- Side cover of a floor robot over its drive wheel. Technicians take it off for repairs.
- Datum: floor under the wheel axle; x outward from the centre plane, y rearward, z up.
- The wheel is 165 in diameter with its outer face at x 235, and moves 9 up and down.
- Front and rear body shells, at most 241 from the centre plane and curving in to about 195 at the cover's rear edge, end behind this cover; it hides their lower edges. A front lip ends at y -140.
- M4 screws from below into the deck, underside z 200, at (221, -109) and (207, 198). An M4 thread in a bracket face at x 220, y 103, z 442. The rear shell passes outside this bracket, and has a hole of 13 on the thread's axis.
- A distance sensor with an 18 x 18 window looks outward at y -66, z 198, and needs a wide view. Its seat is at x 238.
- A mop reaches out to x 290 between y 85 and 175, and rises to z 43.
- Nothing may stand out beyond x 290.
- 1,200 a year.

A large curved cover at this volume is an ABS moulding, 3 mm thick, drawn sideways and painted silver. It stands 10 to 16 mm off the shells, with a bevel round its edge, and swells into a flare over the wheel. At the rim it lies 0.6 off the shells and covers their ends.

For quick removal, two tabs under the deck have slots open toward the machine. The lower screws are only loosened, and the cover pulls off sideways. One screw through a boss near the top locks it, and is the only one to be seen.

The sensor sits at the bottom of a tapered pocket, about 100 x 65 at its mouth, so the sides do not cut into its view. The pocket's floor is 3 mm thick and ends at the sensor's seat.

Except in the flare and the pocket, the inside of the cover is its outside moved 3 mm along x. In the pocket that would make the steep walls too thin to mould soundly: the rear end of its upper side would be only about 0.5 mm thick by the floor and 1 mm near the mouth. So the inside of the pocket has its own outline, 3 to 3.5 mm off the sides, measured square to them. The extra half millimetre gives the steep end its draft.

The lower edge runs 40 above the floor beside the wheel, 46 behind the mop and 90 next to the front lip. Over the mop it steps up to 60, which leaves 17 mm above the raised pad.

CAD program (build123d, mm):

```python
"""Left flank. Here y = 0 lies 40 ahead of the wheel axle: take 40 from a y in this program to get the brief's y."""

import math
from functools import cache
from build123d import *

WALL, SEAM = 3, 0.5
SHELL_SEAM_Y = 95
LIP_SEAM_Y = -100
HULL_ROWS = [(125, 247, -281, 336, 1.0), (417, 232, -226, 333, 0.88), (495, 228, -271, 332, 0.76)]  # z, half width, nose, tail, fullness of the nose
FLANK_PROUD = ((40, 16), (440, 10))  # z, how far the silver stands off the black
SKIRT_Z, NOTCH_Y, NOTCH_Z = 40, 118, 60
FLANK_EDGE = [(-140, 175), (-100, 189), (-78, 212), (-61, 255), (-31, 340), (-14, 380), (10, 409), (45, 430), (93, 445), (158, 456), (216, 462), (260, 452), (284, 422), (293, 365),
    (298, 250), (304, 10)]
FLANK_CREASE = [(-140, 160), (-94, 174), (-66, 203), (-49, 250), (-18, 335), (-1, 371), (20, 394), (51, 411), (97, 424), (160, 435), (212, 441), (247, 433), (267, 410), (276, 362),
    (281, 250), (287, 10)]
FLANK_INSET = [(-72, 174), (-62, 196), (-44, 240), (-8, 338), (9, 373), (36, 394), (90, 412), (153, 425), (205, 431), (238, 422), (256, 395), (260, 335), (248, 273), (222, 222),
    (182, 185), (128, 162), (60, 155), (-10, 154), (-48, 155), (-66, 160)]
FLARE = [  # the wheel arch: its root on the flank, its shoulder, its edge
    ((251, -130, 134), (267, -130, 128), (275, -130, 90)), ((253, -100, 134), (267, -100, 128), (275, -100, 90)), ((255, -59, 136), (268, -62, 129), (276, -70, 90)),
    ((257, -29, 128), (269, -36, 120), (277, -55, 85)), ((259, -11, 109), (269, -18, 102), (278, -45, 73)), ((264, 29, 40), (270, 22, 40), (280, -24, 42)),
        ((266, 45, 12), (271, 39, 12), (281, -8, 15))]
FLANK_POCKET = ((264, [(-86, 147), (62, 147), (16, 209), (-45, 237)], 18), (241, [(-42, 186), (-14, 186), (-10, 210), (-38, 210)], 4))  # x, corners, radius
FLANK_POCKET_BACK = ((264, [(-88, 146), (63, 146), (16.5, 212), (-46, 238)], 19), (241, [(-43, 185), (-13.5, 185), (-8, 213, 7), (-39.5, 212)], 5))  # the same for its inside: set back by WALL, it lies 3 to 3.5 off the sides, measured square
FLANK_SCREW, FLANK_LASER = (143, 442), (238, -26, 198)
LIP_Z = 90
DECK_Z = 205
DECK_T = 5
UNDER_DECK = DECK_Z - DECK_T
FLANK_TABS = [(221, -69), (207, 238)]
EAR_X = 220
CUT = Mode.SUBTRACT
KEEP = Mode.INTERSECT
X, Y, Z = Vector(1, 0, 0), Vector(0, 1, 0), Vector(0, 0, 1)
SIDES = (1, -1)


def shape(corners, radius=0):
    """A polygon with rounded corners; a third number in a corner is its own radius."""
    with BuildSketch() as sketch:
        with BuildLine():
            Polyline(*(c[:2] for c in corners), close=True)
        make_face()
        for c in corners:
            if r := c[2] if len(c) > 2 else radius:
                fillet(sketch.vertices().sort_by_distance((*c[:2], 0))[0], r)
    face = sketch.sketch.face()
    return face if face.normal_at().Z > 0 else -face


def rect(u0, u1, v0, v1, radius=0):
    return shape([(u0, v0), (u1, v0), (u1, v1), (u0, v1)], radius)


def disc(d, u=0, v=0):
    return Pos(u, v) * Face(Wire.make_circle(d / 2))


def link(a, b, ra, rb=None):
    """Two circles and their common tangents."""
    rb = ra if rb is None else rb
    a, b = Vector(*a), Vector(*b)
    way = (b - a).normalized()
    left, right = (way.rotate(Axis.Z, -s * math.degrees(math.acos((ra - rb) / (b - a).length))) for s in SIDES)
    return Face(Wire([Edge.make_line(a + left * ra, b + left * rb), Edge.make_three_point_arc(b + left * rb, b + way * rb, b + right * rb),
                      Edge.make_line(b + right * rb, a + right * ra), Edge.make_three_point_arc(a + right * ra, a - way * ra, a + left * ra)]))


def across(axis, at):
    """The sketch plane square to an axis: (y, z) for X, (x, z) for Y, (x, y) for Z."""
    return {"X": Plane.YZ.offset(at), "Y": Plane.XZ.offset(-at), "Z": Plane.XY.offset(at)}[axis]


def prism(face, axis, start, end):
    return Solid.extrude(across(axis, start) * face, {"X": X, "Y": Y, "Z": Z}[axis] * (end - start))


def taper(axis, *levels):
    """A ruled solid through (place, face) pairs along an axis."""
    return Solid.make_loft([(across(axis, at) * face).outer_wire() for at, face in levels], ruled=True)


def rod(d, axis, start, end, u=0, v=0):
    return prism(disc(d, u, v), axis, start, end)


def cone(d0, d1, axis, start, end, u=0, v=0):
    way = {"X": X, "Y": Y, "Z": Z}[axis] * math.copysign(1, end - start)
    return Solid.make_cone(d0 / 2, d1 / 2, abs(end - start), Plane(across(axis, start).from_local_coords((u, v, 0)), z_dir=way))


def smooth(points, periodic=False):
    """A spline with its points at even parameters, so that two of them rule a fair surface."""
    return Edge.make_spline([Vector(p) for p in points], parameters=list(range(len(points) + periodic)), periodic=periodic)


def between(x, a, b):
    """The values at x on the straight line through rows a and b, whose first entries are x."""
    return [u + (v - u) * (x - a[0]) / (b[0] - a[0]) for u, v in zip(a[1:], b[1:])]


def hull_point(t, z, inset=0, proud=False):
    """The body's outline at height z: t runs from the nose (-1) by the +x side (0) to the tail (1)."""
    half, nose, tail, full = between(z, *(HULL_ROWS[:2] if z < HULL_ROWS[1][0] or proud else HULL_ROWS[1:]))
    if proud:
        half, nose = half + between(z, *FLANK_PROUD)[0], nose - 5
    poles = [(1, 0), (0.989, 0.4), (0.97, 0.67), (full, 1), (0, 1)] if t < 0 else [(1, 0), (0.97, 0.5), (0.87, 1), (0.78, 1), (0, 1)]
    u, v = (sum(math.comb(4, k) * abs(t) ** k * (1 - abs(t)) ** (4 - k) * p[i] for k, p in enumerate(poles)) for i in (0, 1))
    return Vector(u * (half - inset), SHELL_SEAM_Y + v * ((nose + inset if t < 0 else tail - inset) - SHELL_SEAM_Y), z)


def hull_where(passed, z, inset=0, proud=False):
    """The first point from the nose at which passed(point) holds."""
    low, high = -1, 1
    for _ in range(30):
        middle = (low + high) / 2
        low, high = (low, middle) if passed(hull_point(middle, z, inset, proud)) else (middle, high)
    return hull_point(low, z, inset, proud)


def hull_x(y, z, proud=False):
    return hull_where(lambda p: p.Y > y, z, proud=proud).X


def hull_arc(end, z, inset=0, proud=False):
    side = [hull_point(end * k / 10, z, inset, proud) for k in range(11)]
    return [*side, *(Vector(-p.X, p.Y, z) for p in side[-2::-1])]


def fair_wire(nose, tail):
    """An outline through a front and a rear row of points, without a kink where they meet."""
    edges = []
    for points in (nose, tail[::-1]):
        way = Y * (points[1].Y - points[0].Y)
        edges.append(Edge.make_spline(points, [way, -way], parameters=list(range(len(points))), scale=False))
    return Wire(edges)


def laser_window(grow=0):
    return rect(-9 - grow, 9 + grow, -9 - grow, 9 + grow, 1.5 + grow)


def ledge(at, z, angle, width=18):
    """A drafted ledge that runs from a wall to just past its screw, toward angle."""
    root, tip = (rect(-width / 2 - d, width / 2 + d, 0.04 - d, WALL - 0.04 + d) for d in (0.58, -0.07))
    return Location((*at, z), (0, 0, angle)) * taper("X", (-60, root), (7, tip))


def tab(at, z, angle):
    """A ledge with a slot that opens toward angle."""
    return ledge(at, z, angle) - Location((*at, z), (0, 0, angle)) * prism(link((0, 0), (12, 0), 2.25, 2.6), "Z", -2, 6)


def closed_rail(points, x=None):
    """A rail of the flank, closed round its lower front corner; with x, laid flat there."""
    points = [Vector(p[0] if x is None else x, p[1], p[2]) for p in points]
    corner = Vector((points[0].X + points[-1].X) / 2, points[0].Y, points[-1].Z)
    return Wire([smooth(points), Edge.make_line(points[-1], corner), Edge.make_line(corner, points[0])])


def railed(rails, x0, x1):
    return Solid.make_loft([closed_rail(rails[0], x0), *map(closed_rail, rails), closed_rail(rails[-1], x1)], ruled=True)


def on(a, b, by):
    return [tuple(Vector(p) + (Vector(q) - Vector(p)) * by) for p, q in zip(a, b)]


def silver_hull(inset=0):
    return Solid.make_loft([fair_wire(*([p - X * inset for p in hull_arc(end, z, proud=True)[::2]] for end in (-1, 1))) for z in (5, 490)], ruled=True)


@cache
def flank_face(inset=0):
    """The flank's swelling with its bevel and sensor pocket, as a solid, set back by inset."""
    edge = [(hull_x(y, z) + WALL + 0.6 - inset, y, z) for y, z in FLANK_EDGE]
    crease = [(hull_x(y, z, True) - inset, y, z) for y, z in FLANK_CREASE]
    with BuildPart() as face:
        add(silver_hull(inset))
        add(railed([on(edge, crease, -0.4), on(edge, crease, 1.6)], 150, 300), mode=KEEP)
        add(taper("X", *((x - inset, shape(corners, r)) for x, corners, r in (FLANK_POCKET_BACK if inset else FLANK_POCKET))), mode=CUT)
    return face.part


@cache
def flank_body(inset=0):
    root, shoulder, edge = zip(*FLARE)
    down = [Vector(0, e[1] - s[1], e[2] - s[2]).normalized() * inset for s, e in zip(shoulder, edge)]
    root = [tuple(Vector(p) + d - X * inset * 0.4) for p, d in zip(root, down)]
    shoulder = [tuple(Vector(p) + d * 0.7 - X * inset * 0.85) for p, d in zip(shoulder, down)]
    edge = [tuple(Vector(p) - X * inset) for p in edge]
    with BuildPart() as body:
        add(flank_face(inset))
        add(railed([on(root, shoulder, -0.6), shoulder, on(shoulder, edge, 1.2)], 225, 300))
    return body.part


def flank_zone():
    """Side view of the flank."""
    with BuildSketch() as side:
        add(Face(closed_rail([(0, y, z) for y, z in FLANK_EDGE])).transform_shape(Plane.YZ.forward_transform))
        add(shape([(LIP_SEAM_Y + SEAM, 500), (LIP_SEAM_Y + SEAM, LIP_Z), (-56, LIP_Z, 22), (-23, SKIRT_Z, 14), (NOTCH_Y, SKIRT_Z), (NOTCH_Y, NOTCH_Z, 4), (250, NOTCH_Z + 2, 4),
            (256, SKIRT_Z + 6), (400, SKIRT_Z + 6), (400, 500)]), mode=KEEP)
    return prism(side.sketch.face(), "X", 170, 320)


@cache
def make_left_flank():
    panel = Face(Wire([smooth(FLANK_INSET, True)]))
    seam = panel - Face(Wire([smooth([(110 + (y - 110) * 0.991, 285 + (z - 285) * 0.989) for y, z in FLANK_INSET], True)]))
    with BuildPart() as flank:
        add(flank_body())
        add(flank_zone(), mode=KEEP)
        add(flank_body(WALL), mode=CUT)
        add(prism(seam.face(), "X", 190, 300) - silver_hull(0.7), mode=CUT)  # a groove 0.7 deep, for looks only: there is no separate panel
        add([tab(at, UNDER_DECK - WALL, 180) & flank_face(WALL / 2) for at in FLANK_TABS])
        add(cone(11.6, 12, "X", EAR_X, EAR_X + 20, *FLANK_SCREW) & flank_face(WALL / 2))
        add([cone(7.4, 7.8, "X", EAR_X + WALL, EAR_X + 22, *FLANK_SCREW), rod(4.5, "X", 200, 260, *FLANK_SCREW)], mode=CUT)
        add(prism(Pos(*FLANK_LASER[1:]) * laser_window(0.2), "X", FLANK_LASER[0] - 1, FLANK_LASER[0] + 4), mode=CUT)
    return flank.part


result = make_left_flank()
```
